Two belts run along the side of a robot's wrist fork. Design the cover that closes them in and carries the outer end of one shaft; 800 a year. Datum is the fork's milled face, with the origin on the pivot axis and x forward. The face's outline is a 74 mm radius round the origin and a 56 mm radius round (−264, 0), joined by tangents, with a 15 mm land. M6 threads: (−312.5, 0), (−258.7, ±48.9), (−176.9, ±54.4), (−95, ±60), (−13.2, ±65.6), (57.6, ±33.3). Two 6 mm pins stand 7 mm proud: a round one at (−219.1, 51.6), a diamond one at (−52.8, −62.9). Belts, pulleys and a roller stay 22 mm inside the outline and stand up to 23.2 mm proud; the pulley on the pivot axis stands 22.5 mm proud. A 6902 bearing (28 x 7 mm) sits on the pivot axis from 23 to 30 mm out, with about 1 kN radially. Keep out water jets.

The bearing makes this a machine part, so sheet is out. I sand-cast a shell in A356 with 2° of draft. Sealing face, bearing seat and pin holes are all machined from the open side, which keeps the seat true to the pins. The pins carry the belt's pull; the screws only clamp. Two bare metal faces don't keep out water jets, so I set the cover on a bead of flange sealant. It runs unbroken inside the screws, where the fork's land leaves it about 4 mm, and so also stops water that comes in by the screw holes. Whenever the cover comes off, both faces are cleaned and the bead is laid anew.

The roof is 5 mm thick with its inside at 26 mm, so it clears the moving parts by 2.8 mm. Only the boss round the bearing reaches further in, to 23 mm, and clears the pulley below it by 0.5 mm. The bearing's seat ends at 30.5 mm, which would leave almost nothing of a 31 mm cover. A low boss outside brings it to 35 mm and leaves 4.5 mm of metal.

The rim is about 18.5 mm wide, more than the fork's land. The screw heads sit in 16 mm recesses on 14 mm of metal, and this width keeps a 3 mm wall between each recess and the belts. The recesses break out through the outer side, where it does no harm.

The part in build123d (millimetres):

```python
"""Side cover."""

import math
from functools import cache
from typing import NamedTuple
from build123d import *

STOCK = 3  # on every cast face that is machined
LEAD_IN, EDGE_BREAK = 1, 0.5
PITCH = {3: 0.5, 4: 0.7, 5: 0.8, 6: 1, 8: 1.25, 10: 1.5, 12: 1.75, 16: 2, 20: 2.5, 24: 3}
CLEARANCE = {3: 3.4, 4: 4.5, 5: 5.5, 6: 6.6, 8: 9, 10: 11, 12: 13.5, 16: 17.5, 20: 22, 24: 25}
COUNTERBORE = {5: 11, 6: 12, 8: 15, 10: 18, 12: 20, 16: 26, 20: 34}
DRILL_POINT = 0.3  # of the diameter


def top(z, x=0, y=0):
    return Plane((x, y, z), (1, 0, 0), (0, 0, 1))


def under(z, x=0, y=0):
    return Plane((x, y, z), (1, 0, 0), (0, 0, -1))


def right(y, x=0, z=0):
    return Plane((x, y, z), (1, 0, 0), (0, -1, 0))


def flipped(plane):
    return Plane(plane.origin, plane.x_dir, -plane.z_dir)


def normal(plane):
    return Axis(plane.origin, plane.z_dir)


def polar(radius, angle):
    return radius * math.cos(math.radians(angle)), radius * math.sin(math.radians(angle))


def corners(a, b, x=0, y=0):
    return [(x + i * a / 2, y + j * b / 2) for i, j in ((-1, -1), (1, -1), (1, 1), (-1, 1))]


def outline(points, plane=Plane.XY):
    """A closed sketch through the points; a third number rounds that corner."""
    ends = []
    for a, b, c in zip(points[-1:] + points[:-1], points, points[1:] + points[:1]):
        p, radius = Vector(b[:2]), b[2] if len(b) > 2 else 0
        u, v = (Vector(a[:2]) - p).normalized(), (Vector(c[:2]) - p).normalized()
        half = math.radians(u.get_angle(v)) / 2
        back = radius / math.tan(half)
        ends.append((p + u * back, p + (u + v).normalized() * radius * (1 / math.sin(half) - 1) if radius else None, p + v * back))
    edges = []
    for (start, middle, end), following in zip(ends, ends[1:] + ends[:1]):
        if middle is not None:
            edges.append(Edge.make_three_point_arc(start, middle, end))
        if (following[0] - end).length > 1e-6:
            edges.append(Edge.make_line(end, following[0]))
    face = Face(Wire(edges))
    return plane.from_local_coords(face if face.normal_at().Z > 0 else -face)


def profile(points, plane=Plane.XY):
    """Half a section, as (radius, height) about the plane's normal."""
    return outline(points, Plane(plane.origin, plane.x_dir, -plane.y_dir))


def disc(d, plane=Plane.XY, at=(0, 0)):
    return plane.from_local_coords(Face(Wire.make_circle(d / 2, top(0, *at))))


def rounded_box(a, b, radius, plane=Plane.XY, at=(0, 0)):
    return outline([(*p, radius) for p in corners(a, b, *at)], plane)


def hull(circles, plane=Plane.XY):
    """The taut outline round circles (x, y, radius), listed anticlockwise; one of negative radius presses in from outside."""
    ways = []
    for (x, y, r), (u, v, s) in zip(circles, circles[1:] + circles[:1]):
        ways.append(math.degrees(math.atan2(v - y, u - x) - math.acos((r - s) / math.hypot(u - x, v - y))))
    edges = []
    for k, (x, y, r) in enumerate(circles):
        u, v, s = circles[(k + 1) % len(circles)]
        start, sweep = ways[k - 1], (ways[k] - ways[k - 1]) % 360 - 360 * (r < 0)
        arc = [Vector(x, y) + Vector(polar(r, start + sweep * t)) for t in (0, 0.5, 1)]
        edges += [Edge.make_three_point_arc(*arc), Edge.make_line(arc[2], Vector(u, v) + Vector(polar(s, ways[k])))]
    return plane.from_local_coords(Face(Wire(edges)))


class Flat(NamedTuple):
    """A faced area."""
    name: str
    plane: Plane
    area: Face
    above: float = STOCK + 1

    def solids(self):
        return [Solid.extrude(self.plane.from_local_coords(self.area), self.plane.z_dir * self.above)]


class Pocket(NamedTuple):
    """A milled pocket, or with island the step round a spigot of that diameter."""
    name: str
    plane: Plane
    area: Face
    depth: float
    above: float = STOCK + 1
    island: float = 0

    def solids(self):
        floor = self.plane.offset(-self.depth)
        room = Solid.extrude(floor.from_local_coords(self.area), self.plane.z_dir * (self.depth + self.above))
        if self.island:
            r, h = self.island / 2, self.depth + self.above + 1
            room = room.cut(Solid.revolve(profile([(0, -1), (r, -1), (r, self.depth - LEAD_IN), (r - LEAD_IN - self.above - 1, h), (0, h)], floor), 360, normal(floor)))
        return [room]


class Seat(NamedTuple):
    """A round seat with a flat floor and a lead-in."""
    name: str
    plane: Plane
    d: float
    depth: float
    above: float = STOCK + 1
    lead: float = LEAD_IN

    def solids(self):
        r = self.d / 2
        mouth = [(r, -self.lead), (r + self.lead, 0), (r + self.lead, 0.01), (r, 0.01)] if self.lead else []
        return [Solid.revolve(profile([(0, -self.depth), (r, -self.depth), *mouth, (r, self.above), (0, self.above)], self.plane), 360, normal(self.plane))]


class Holes(NamedTuple):
    """kind: through, tap (blind), tap through, ream (blind), ream through, or flat (a counterbore or spot face)."""
    name: str
    plane: Plane
    spots: list
    d: float
    depth: float
    kind: str = "through"
    above: float = 0.5

    @property
    def drill(self):
        return round(self.d - PITCH[self.d] + 0.01, 1) if "tap" in self.kind else self.d - (0.5 if self.d > 13 else 0.2) if "ream" in self.kind else self.d

    @property
    def drilled(self):
        return self.depth + {"tap": 2 * PITCH.get(self.d, 0), "ream": 1}.get(self.kind, 0)

    def solids(self):
        r, core = self.d / 2, self.drill / 2
        floor = [(core, -self.depth), (core, -self.drilled), (0, -self.drilled - DRILL_POINT * self.drill)] if self.kind in ("tap", "ream") else [(0, -self.depth)]
        hole = Solid.revolve(profile([(0, self.above), (r, self.above), (r, -self.depth), *floor]), 360, Axis.Z)
        return [hole.moved(self.plane.location * Pos(*spot)) for spot in self.spots]

    def from_behind(self, thickness):
        return self._replace(plane=flipped(self.plane.offset(-thickness)), spots=[(x, -y) for x, y in self.spots])


class Bolts(NamedTuple):
    """Screws into the tapped face; their heads bear at grip above it."""
    face: Plane
    spots: list
    size: int
    length: int
    grip: float

    def tapped(self, name, through=0):
        return Holes(name, self.face, self.spots, self.size, through or math.ceil(self.length - self.grip + max(2, 1.5 * PITCH[self.size])), "tap through" if through else "tap")

    def clear(self, name, above=0.5):
        return Holes(name, self.face.offset(self.grip), self.spots, CLEARANCE[self.size], self.grip + 0.5, above=above)

    def sunk(self, name, depth):
        return Holes(name, self.face.offset(self.grip), self.spots, COUNTERBORE[self.size], 0, "flat", depth)

    @property
    def places(self):
        return [self.face.location * Pos(x, y, self.grip) for x, y in self.spots]


def machine(*features):
    """Takes the features out of the part that is being built."""
    for feature in features:
        if not isinstance(feature, Holes):
            add(feature.solids(), mode=Mode.SUBTRACT, clean=False)
    for counterbores in (True, False):
        if holes := [solid for f in features if isinstance(f, Holes) and (f.kind == "flat") == counterbores for solid in f.solids()]:
            add(holes, mode=Mode.SUBTRACT, clean=False)


def faces_in(part, plane):
    return [face for face in part.faces().filter_by(GeomType.PLANE) if face.normal_at().dot(plane.z_dir) > 0.9999 and plane.contains(face.center(), 0.01)]


def parallel(rim, by, up, count=120):
    """A flat outline, so much wider all round; a free curve stays one curve."""
    if not rim.edges().filter_by(GeomType.BSPLINE):
        return rim.offset_2d(by)
    steps = [k / count for k in range(count + 1)]
    curve = Edge.make_spline(rim.positions(steps[:-1]), periodic=True, parameters=steps)
    out = by * math.copysign(1, (curve % 0).cross(up).dot(curve @ 0 - curve.center(CenterOf.MASS)))
    return Wire([Edge.make_spline([curve @ t + (curve % t).cross(up) * out for t in steps[:-1]], periodic=True, parameters=steps)])


def break_edges(part, *cuts):
    """Chamfers the outlines of the faces that these cuts leave."""
    for rim, up in [(face.outer_wire(), cut.plane.z_dir) for cut in cuts for face in faces_in(part, cut.plane)]:
        land = Solid.make_loft([parallel(rim, depth - EDGE_BREAK, up).translate(up * -depth) for depth in (-1, 3)], ruled=True)
        add(Solid.extrude(Face(parallel(rim, 2, up).translate(up * 0.5)), up * -2.5) - land, mode=Mode.SUBTRACT, clean=False)


def named(features, *names):
    return [f for f in features if f.name in names]


FORK_RIM = -150
SIDE_COVER_Y = -181
CROSS_5_X = -264
BELT_CASE, BELT_RIM = [(CROSS_5_X, 0, 56), (0, 0, 74)], 15


def belt_case(inset=0.0, plane=Plane.XY):
    return hull([(x, y, r - inset) for x, y, r in BELT_CASE], plane)


def rim_spot(share, way):
    """A place on the belt case's rim, share of the way from its rear to its front circle."""
    (x, _, r), (u, _, s) = BELT_CASE
    return x + (u - x) * share, way * (r + (s - r) * share - BELT_RIM / 2)


SIDE_COVER_BOLTS = Bolts(right(FORK_RIM), [*[rim_spot(share, way) for share in (0.02, 0.33, 0.64, 0.95) for way in (1, -1)], *[polar(BELT_CASE[1][2] - BELT_RIM / 2, a) for a in (-30, 30)],
                                           (CROSS_5_X - BELT_CASE[0][2] + BELT_RIM / 2, 0)], 6, 25, 14)
SIDE_COVER_DOWELS = [rim_spot(0.17, 1), rim_spot(0.8, -1)]
BEARINGS = {"6002": (15, 32, 9), "6902": (15, 28, 7), "61907": (35, 55, 10), "6205": (25, 52, 15), "6010": (50, 80, 16), "61914": (70, 100, 16)}
PRESS = 0.012


def bearing_seat(name, plane, size, extra=0, **more):
    return Seat(name, plane, BEARINGS[size][1] - PRESS, BEARINGS[size][2] + extra, **more)


@cache
def cast_side_cover():
    depth = FORK_RIM - SIDE_COVER_Y
    with BuildPart() as part:
        extrude(belt_case(0, top(-STOCK)), depth + STOCK, taper=2)
        fillet(part.edges().group_by(Axis.Z)[-1], 13)
        extrude(disc(46, top(depth - 1)), 5, taper=20)
        extrude(belt_case(BELT_RIM + 3.5, top(-STOCK - 1)), depth + STOCK - 4, taper=2, mode=Mode.SUBTRACT)
        extrude(disc(40, top(depth - 4)), -(4 + STOCK), taper=3)
    return part.part


# The sealing face is set on a bead of flange sealant that runs unbroken inside the screws.
COVER_BEARING = under(FORK_RIM - SIDE_COVER_Y - 8)
SIDE_COVER_CUTS = [
    Flat("sealing face", under(0), rounded_box(420, 170, 0, at=(-123, 0))), Pocket("bearing boss", COVER_BEARING, disc(50), 0), bearing_seat("through shaft bearing", COVER_BEARING, "6902", 0.5, lead=0.5),
    Holes("dowels", under(0), [(x, -y) for x, y in SIDE_COVER_DOWELS], 6, 8, "ream"),
    SIDE_COVER_BOLTS._replace(face=top(0)).sunk("screw recesses", 20)._replace(d=16), SIDE_COVER_BOLTS._replace(face=top(0)).clear("screws")]
SIDE_COVER_RIMS = named(SIDE_COVER_CUTS, "sealing face")

with BuildPart() as part:
    add(cast_side_cover())
    machine(*SIDE_COVER_CUTS)
    break_edges(part, *SIDE_COVER_RIMS)

result = part.part
```
